Frame of a shielded RJ45 keystone jack; 500,000 a year, indoors. It must conduct as the shield. Origin: centre of the plug face, cable toward −y, z up; mm.

- Panel: aperture 14.5 × 16.0; edges 2.0 thick, front faces at y −8.2. This piece holds the upper one.
- Plug: IEC 60603-7, port top at z 3.9; 75 N pull.
- Insert, from the rear: board 11.5 × 13.8, widened to 12.8 over the middle 8.6; front at y −11.4; 160 N forward. Contact tray 11.3 wide, underside z −7.0, rails up to z −4.1; its comb stands at y −8.6 to −10.6, up to z 1.7. The contacts loop in front of the comb, outer radius 1.35 about y −3.4, z −4.9. Side lugs 4.1 high, to x ±7.0, rear faces y −13.75. Latch legs pass below at |x| 2 to 5, y −12.8 to −16.3.
- Side springs: 0.2 strip, 3.1 wide, at x ±6.41, z 0.5.
- Two shells, 16.3 wide: pins 1.9 at y −14.5, z ±6.9, |x| 5.95 to 7.05; 60 N per pin; opening 85° up, 60° down.

One conductive piece has to hold panel, plug, insert and hinges, so I cast it in zinc and nickel plate it. The die draws along the port, and two side slides form cheeks, windows and hinge eyes.

The nose is 14.45 × 15.95 to leave room for plating. The cheeks start at y −10.3, which gives the 2.0 panel edge 2.1 behind the hook. The hook is 8.2 wide and ramped so that it can be rocked in.

The rear hollow steps in at y −11.4, and the board's wide sides bear on that step. Windows 4.7 high take the lugs. The plug's latch catches on shoulders 2.4 deep: 75 / (1.4 × 2.4) = 22 MPa if one takes it all.

The hinge eyes are 2.0 in diameter in ears about 1.0 thick. They are cast open so the pins drop in, then staked to a 1.3 gap. Grooves for the side springs leave side walls of only 0.7 beside the port.

CAD program (CadQuery, mm):

```python
"""Body."""

import cadquery as cq

WALL, PLAY = 1.0, 0.1
DRAFT = 0.6
PORT_DRAFT = 0.52
NOSE_W, NOSE_H, EDGE_R = 14.45, 15.95, 0.3
HOOK_W, HOOK_H, HOOK_Y, HOOK_TOE = 8.2, 1.3, -8.2, -5.4
SHOULDER_Y, WAIST_Y, CHEEK_X = -10.3, -11.6, 8.1
BEVEL_Y, CHEEK_Y, CHEEK_Z = -11.2, -15.7, 3.3
WINDOW_Y, WINDOW_L, WINDOW_H = -13.9, 1.3, 4.7
PORT_W, PORT_H, PORT_TOP, PORT_Y = 12.0, 6.9, 3.9, -8.6   # at the mouth: draft and plating leave 11.82 x 6.72 at the stop
KEY_W, KEY_H, TAB_W, TAB_H, CATCH_Y = 6.3, 1.4, 4.06, 2.8, -2.4
ROOM_X, ROOM_Z, SEAT_X, SEAT_Z, SHELF_Y = 5.95, 7.1, 6.6, 4.5, -10.0
GROOVE_X, GROOVE_Z, LEDGE_X, LEDGE_Z, SILL_Y, SILL_Z = 6.54, 0.5, 4.6, -3.9, -1.75, -3.6
HINGE_Y = -14.5
HINGE_Z = 6.9
EYE_D = 2.0
LIP_GAP = 1.3
EYE_X, EAR_X, EAR_Y, EAR_Z, HOOD_Y = ROOM_X - PLAY, 6.95, -17.1, 8.0, -16.5
STOP_LUG = [(-13.5, -EAR_Z), (-13.5, -8.6), (-12.9, -8.95), (-11.6, -EAR_Z)]   # the lower shell's floor opens against it
BOARD_Y = -11.4
COMB_TOP = 1.7
FINGER_W = 2.2
ANCHOR_W = 3.1
ANCHOR_L = 2.4
LATCH_W = 10.0
LATCH_ROOT = (-16.3, -12.8)
LATCH_GAP = 4.0


def across(y):
    """The x, z plane at y; it faces the cable."""
    return cq.Workplane("XZ", origin=(0, y, 0))


def rect(u0, u1, v0, v1):
    return [(u0, v0), (u1, v0), (u1, v1), (u0, v1)]


def pad(y, outline, amount, taper=0):
    """One block: extrudes an outline from the x, z plane at y, its sides drafted."""
    return across(y).polyline(outline).close().extrude(amount, taper=taper)


def port_room():
    """The RJ45 opening, with the two slots for the plug's latch."""
    room = pad(0, rect(-PORT_W / 2, PORT_W / 2, PORT_TOP - PORT_H, PORT_TOP), -PORT_Y, PORT_DRAFT)
    for width, height in ((KEY_W, KEY_H), (TAB_W, TAB_H)):
        room = room.union(pad(0, rect(-width / 2, width / 2, 0, PORT_TOP + height), -CATCH_Y))
    return room


def insert_room():
    """The body's hollow, open to the rear: room for the carrier, seat for the board, stepped grooves for the shield springs."""
    room = pad(EAR_Y, rect(-ROOM_X, ROOM_X, -ROOM_Z, ROOM_Z), EAR_Y + WALL, DRAFT)
    room = room.union(pad(EAR_Y, rect(-SEAT_X, SEAT_X, -SEAT_Z, SEAT_Z), EAR_Y - BOARD_Y, DRAFT))
    for half, length in ((ANCHOR_W / 2 + 0.05, ANCHOR_L + PLAY), (FINGER_W / 2 + 0.15, -WALL - BOARD_Y)):
        room = room.union(pad(BOARD_Y, rect(-GROOVE_X, GROOVE_X, GROOVE_Z - half, GROOVE_Z + half), -length, DRAFT))
    return room


staked = True

top = NOSE_H / 2
nose = cq.Sketch().rect(NOSE_W, NOSE_H).vertices().fillet(EDGE_R)
body = across(HOOK_Y).placeSketch(nose).extrude(HOOK_Y, taper=PORT_DRAFT)
body = body.union(across(HOOK_Y).placeSketch(nose).extrude(HOOK_Y - CHEEK_Y, taper=DRAFT))

# Raised cheeks, whose front ends stop on the panel
rim = [(CHEEK_Y, top - PLAY), (SHOULDER_Y, top - PLAY), (SHOULDER_Y, 6.2), (WAIST_Y, 4.1)]
cheeks = (
    cq.Workplane("YZ")
    .polyline(rim + [(y, -z) for y, z in reversed(rim)])
    .close()
    .extrude(CHEEK_X, both=True)
)
body = body.union(cheeks)

# Bevels and ears for the shells; hoods tie the ears and close the shield, the lower one slotted for the latch's legs
for s, hood in ((1, HOOD_Y), (-1, EAR_Y)):
    bevel = (
        cq.Workplane("YZ")
        .polyline([(BEVEL_Y, s * top), (CHEEK_Y, s * CHEEK_Z), (CHEEK_Y, s * top)])
        .close()
        .extrude(CHEEK_X, both=True)
    )
    body = body.cut(bevel)
    body = body.union(
        pad(SHOULDER_Y, rect(-ROOM_X, ROOM_X, s * HINGE_Z, s * (top - PLAY / 2)), SHOULDER_Y - hood, DRAFT)
    )
ear = (
    cq.Workplane("YZ", origin=(EYE_X, 0, 0))
    .polyline(rect(EAR_Y, BEVEL_Y, SEAT_Z, EAR_Z))
    .close()
    .extrude(EAR_X - EYE_X)
    .edges("|X and <Y").edges("<Z").fillet(1.8)
    .edges("|X and <Y").edges(">Z").fillet(1.0)
)
lug = cq.Workplane("YZ", origin=(EYE_X, 0, 0)).polyline(STOP_LUG).close().extrude(EAR_X - EYE_X)
ears = ear.mirror("XY", union=True).union(lug)
body = body.union(ears).union(ears.mirror("YZ"))
for s in (1, -1):
    slot = rect(s * (LATCH_GAP / 2 - 0.2), s * (LATCH_W / 2 + 0.2), -NOSE_H, -HINGE_Z)
    body = body.cut(pad(EAR_Y, slot, EAR_Y - LATCH_ROOT[1] - 0.2, DRAFT))
body = body.cut(insert_room())

# Catch wall, sill 0.7 clear of the contacts, shelves and ledges that guide and stop the plug
for z0, z1, y in ((PORT_TOP - PLAY, ROOM_Z, CATCH_Y), (SILL_Z, PORT_TOP - PORT_H + PLAY, SILL_Y)):
    body = body.union(pad(-WALL, rect(-ROOM_X, ROOM_X, z0, z1), -y - WALL))
for s in (1, -1):
    shelf = rect(s * KEY_W / 2, s * GROOVE_X, COMB_TOP + 0.3, PORT_TOP + WALL)
    ledge = rect(s * LEDGE_X, s * GROOVE_X, LEDGE_Z, PORT_TOP - PORT_H + 2 * PLAY)
    body = body.union(pad(-WALL, shelf, -SHELF_Y - WALL, DRAFT))
    body = body.union(pad(-WALL, ledge, -PORT_Y - WALL - PLAY, DRAFT))
body = body.cut(port_room())

# Windows for the block's lugs, hinge eyes and their mouths
openings = (
    cq.Workplane("YZ", origin=(EYE_X, 0, 0))
    .pushPoints([(WINDOW_Y + WINDOW_L / 2, 0)])
    .rect(WINDOW_L, WINDOW_H)
    .extrude(CHEEK_X)
    .pushPoints([(HINGE_Y, HINGE_Z), (HINGE_Y, -HINGE_Z)])
    .circle(EYE_D / 2)
    .extrude(CHEEK_X)
    .pushPoints([(HINGE_Y, EAR_Z), (HINGE_Y, -EAR_Z)])
    .rect(LIP_GAP if staked else EYE_D, 2 * (EAR_Z - HINGE_Z))
    .extrude(CHEEK_X)
)
body = body.cut(openings).cut(openings.mirror("YZ"))

# Fixed keystone hook and its ramp
ramp = (
    cq.Workplane("YZ")
    .polyline([(HOOK_TOE, top), (HOOK_TOE, top + HOOK_H), (HOOK_Y + 0.6, top + HOOK_H)])
    .close()
    .extrude(HOOK_W, both=True)
)
hook = (
    cq.Workplane("XY", origin=(0, 0, top - PLAY))
    .polyline(rect(-HOOK_W / 2, HOOK_W / 2, HOOK_Y, HOOK_TOE))
    .close()
    .extrude(HOOK_H + PLAY)
    .edges("|Z and <Y")
    .fillet(0.5)
    .cut(ramp)
)
body = body.union(hook)

result = body
```
